In a robot's thigh two servos sit tail to tail in metal brackets. This part joins the brackets' backs, closes the bend between them and holds small nuts that no spanner reaches.

Datum: the crank point, where the servos' centrelines meet, each falling away by 18°; z runs across the leg.
- Bracket backs lie 15.4 mm above the centrelines, each with an M4 hole 13.7 mm from the crank at z = -10.3.
- Four M3 nuts: 13.7 mm along each centreline, 5 mm to either side of it. They bear upward on bracket tabs at z = 6.74; the screws' tips reach z = 1.9.
- The tabs' ends lie 8.5 mm from the crank, the servos' tails 18.3 mm.
- Three cable couplings, each 25 × 4 mm, are tied under the crank, 17.6 mm below it, side by side from z = 3 down to z = -23.6.
- A metal plate on the other side carries the joint torque alone.
- Dry indoor use, 12 a year.

With the torque carried elsewhere, this part has to fit closely more than it has to be strong. A PETG print makes the angled strip and the nut pockets in one piece.

The strip is 3 mm thick and 30 mm wide and follows both bracket backs, with an M4 hole for each. A rib from z = 3 to 6.6 fills the wedge between the brackets with 0.8 mm to spare at each. Its wings reach under the tabs and stop 0.5 mm short of the servos.

The pockets are 5.8 mm across flats and 2.4 mm deep, so the tabs shut the nuts in. A 4.5 mm hole under each lets the screw's tip through and leaves a ledge for the nut. A 3.2 mm hole low in the rib takes the cable tie.

It is printed standing on its edge, so that the layers run round the bend. The rib needs support, but its pockets face up and stay clean.

The part in build123d (millimetres):

```python
"""Femur cover."""

from math import cos, radians, sin
from build123d import *

KNEE_T = 1.9  # knee forks
SHEET = 2.66  # cradles: they reach 100 MPa in a tripod step, and 125 under a servo that stalls on a full pack
M3_HOLE = 3.2
M4_HOLE = 4.3
NUT_M3_H, NUT_POCKET = 2.4, {3: 5.8, 4: 7.3}  # a pocket's size across flats
FEMUR = 92.4
CRANK = 18  # each femur servo, off the line between the two joints' axes
FEMUR_ARM = FEMUR / 2 / cos(radians(CRANK))  # from either axis to the crank's elbow
FORK_W = 56
FORK_IN = FORK_W / 2 - KNEE_T
SERVO_L = 40.4
SERVO_NOSE = 10.1
SERVO_MID = SERVO_NOSE - SERVO_L / 2
EAR_X = 49.5
EAR_Y = 10
EAR_Z = FORK_IN - 16.7
CRADLE_IN = 12.7
CRADLE_OUT = CRADLE_IN + SHEET
CRADLE_END = 30
CRADLE_ROWS = (0, -10.3)
TAIL = SERVO_MID - EAR_X / 2  # the ear that lies away from the axis
COVER_T, COVER_W, COVER_GAP = 3, 30, 28.5
RIB_Z, RIB_TOP, RIB_DEEP, RIB_HOLES = 3, EAR_Z - SHEET - 0.15, 17, (-3, 8)
RIB_WING, RIB_PLAY, RIB_LEDGE = (-10.5, 9.7), 0.5, 4.5  # the rib reaches under the tail tabs and holds their nuts, where no spanner has room
TIE_Y = -12


def polar(length, angle, origin=(0, 0)):
    return (origin[0] + length * cos(radians(angle)), origin[1] + length * sin(radians(angle)))


def corners(width, length):
    return [(a * width / 2, b * length / 2) for a in (-1, 1) for b in (-1, 1)]


EAR_BOLTS = [(SERVO_MID + x, y) for x, y in corners(EAR_X, EAR_Y)]
TAIL_BOLTS = EAR_BOLTS[:2]


def chevron(length, low, high):
    """Corners of a strip that follows the femur's crank, from its elbow to length on each side."""
    top, bottom = (polar(off, 90 - CRANK, polar(length, -CRANK)) for off in (high, low))
    return [(0, low / cos(radians(CRANK))), bottom, top, (0, high / cos(radians(CRANK))), (-top[0], top[1]), (-bottom[0], bottom[1])]


rib = FEMUR_ARM + SERVO_MID - CRADLE_END - 0.8  # fills the wedge between the two cradles
wing = FEMUR_ARM + SERVO_NOSE - SERVO_L - RIB_PLAY
nuts = [Rot(Z=-side * CRANK) * Pos(side * (FEMUR_ARM + x), y) for side in (1, -1) for x, y in TAIL_BOLTS]
with BuildPart() as part:
    with BuildSketch() as section:
        Polygon(*chevron(FEMUR_ARM - COVER_GAP, CRADLE_OUT, CRADLE_OUT + COVER_T), align=None)
        fillet(section.vertices().sort_by(Axis.Y)[-1], 5)
    extrude(amount=COVER_W / 2, both=True)
    with BuildSketch(Plane.XY.offset(RIB_Z)):
        Polygon(*chevron(rib, -RIB_DEEP, CRADLE_OUT + 1), align=None)
        Polygon(*chevron(wing, *RIB_WING), align=None)
        with Locations(*[(0, y) for y in (*RIB_HOLES, TIE_Y)]):
            Circle(M3_HOLE / 2, mode=Mode.SUBTRACT)
        with Locations(*nuts):
            Circle(RIB_LEDGE / 2, mode=Mode.SUBTRACT)
    extrude(amount=RIB_TOP - RIB_Z)
    with BuildSketch(Plane.XY.offset(RIB_TOP)):
        with Locations(*nuts):
            RegularPolygon(NUT_POCKET[3] / 2, 6, major_radius=False, rotation=30)
    extrude(amount=-NUT_M3_H, mode=Mode.SUBTRACT)
    x, y = polar(CRADLE_OUT, 90 - CRANK, polar(FEMUR_ARM + TAIL, -CRANK))
    for side in (1, -1):
        with Locations(Plane((side * x, y, CRADLE_ROWS[1]), z_dir=(side * sin(radians(CRANK)), cos(radians(CRANK)), 0))):
            Cylinder(M4_HOLE / 2, 3 * COVER_T, mode=Mode.SUBTRACT)

result = part.part
```
